A spring latch with an M20 × 1.5 body of stainless steel 303 screws upward into a galvanised steel tube, and this part holds its thread from inside. The tube measures 34 mm wide by 24 mm high inside, with 3 mm inner corner radii. The latch passes through 20.5 mm holes in floor and roof, 115 mm from the tube's open end, which is the only way in. The body's thread reaches 30 mm up from the tube's underside; the walls are 3 mm. No spanner reaches the inside, so the part must not turn while the latch is tightened. Sideways knocks on the latch go into the tube's holes. The place is damp, and the latch must come out again for repair. 300 a year.

A thread cut in the tube itself would have only 3 mm of wall and would fill with zinc. A separate block goes in after galvanising and gives 20 mm of thread.

It is 40 mm long, 25 mm wide and 20 mm high. The width lies on the flat of the floor, which is 34 − 2 × 3 = 28 mm between the corner radii. The height leaves 4 mm under the roof, so the block slides in from the end. At 40 mm long it cannot turn in a 34 mm wide tube; it jams against the side walls and holds itself while the latch is tightened.

The M20 × 1.5 thread goes right through the middle, with 2.5 mm of metal on each side at the narrowest place. The block is sawn from 25 × 20 mm flat bar, drilled, tapped and tumbled. Stainless 304 needs no coating in the thread and will not rust solid in the damp. But the latch's body is stainless too, and two such threads can gall and seize, so the latch's thread gets anti-seize paste before it is screwed in.

The part in CadQuery (millimetres):

```python
"""Latch nut, centred on the origin: X across the tube, Y up, Z along the tube."""

import cadquery as cq

LATCH_THREAD = 20
LATCH_NUT = (25, 20, 40)

result = (
    cq.Workplane("XY")
    .box(*LATCH_NUT)
    .cut(cq.Workplane("XZ").circle(LATCH_THREAD / 2).extrude(LATCH_NUT[1], both=True))
)
```
